One shaft has to turn both lid-lock cranks of a centrifuge together, so that left and right can never disagree. All distances are from its middle.

It runs in two plain bushes of 10.06 mm bore, between 168 and 175 mm out on each side. Outside them sit the cranks: 8 mm thick, 10 mm bore, inner faces at 175.3 mm. The lid's strikers cross the shaft's line from 185 mm outward. A driven lever, also 8 mm thick with a 10 mm bore, is centred 10 mm to the left. An upright link drives it, 20 mm from the shaft's axis.

Each arm is held by a 3 mm spring pin square to its length. With the lock open, both cranks point level to the rear, and the lever points forward and 55° below level. The shaft turns 95°.

The drive gives at most 1.5 N m, and a jam can send all of it to one crank. Brackets and arms are threaded on from the ends. Output is 1,500 machines a year.

Three arms must keep their angles to each other over a long span, so the shaft is one plain bar with a cross hole for each arm. It is C45 round bar, sawn, ground to 9.944 mm and zinc plated 0.008 mm thick, which brings it to 9.96 mm. One diameter throughout lets lever, brackets and cranks slide on. It leaves 0.04 mm in the arms and 0.10 mm in the bushes.

The length is 366.6 mm. The ends are flush with the cranks and stop 1.7 mm short of the strikers, which would otherwise hit them.

The two end holes are parallel, which puts the cranks in step. The lever's hole is turned 55° from them, because its pin also lies square to its arm.

If the right crank jams, 1.5 N m twists 189 mm of shaft by 1,500 × 189 / (80,000 × 966) = 0.0037 rad. At a crank pin 14 mm out that is 0.05 mm, so both sides still lock together. The shear stress from this torque at a cross hole is about 1,500 / 144 = 10 MPa.

The link bends the shaft much harder than the torque twists it. With the lock open it acts 20 × cos 55° = 11.5 mm from the axis, so its force can reach 1,500 / 11.5 = 130 N. Between bushes whose middles are 343 mm apart, that gives 130 × 161.5 × 181.5 / 343 = 11,100 N mm. Even if the lever's cross hole lay the weakest way, the stress would be 11,100 / 47 = about 240 MPa. Normalised C45 yields at about 340 MPa, so the shaft springs back.

The part in build123d (millimetres):

```python
"""Latch shaft, with the origin in its middle: z runs along it to the machine's right, x points to the rear and y up.

CX (the shaft's middle) and LEVER_X (the lever's left face) are measured from the machine's left side.
"""

from math import cos, radians, sin
from build123d import *

CUT = Mode.SUBTRACT


def polar(radius, angle):
    return radius * cos(radians(angle)), radius * sin(radians(angle))


CX = 236
CRANK_T = 8
CRANK_X = 175.3
LEVER_X = 222
LEVER_ANGLE = 235


def rod(start, way, d, length):
    return Solid.make_cylinder(d / 2, length, Plane(start, z_dir=way))


SHAFT_D, SHAFT_HALF = 9.96, CRANK_X + CRANK_T
SHAFT_PINS = [(-CRANK_X - CRANK_T / 2, 90), (LEVER_X - CX + CRANK_T / 2, LEVER_ANGLE - 90), (CRANK_X + CRANK_T / 2, 90)]  # place, angle

with BuildPart() as shaft:
    Cylinder(SHAFT_D / 2, 2 * SHAFT_HALF)
    for z, angle in SHAFT_PINS:
        add(rod((*polar(-6, angle), z), polar(1, angle), 3, 12), mode=CUT)

result = shaft.part
```
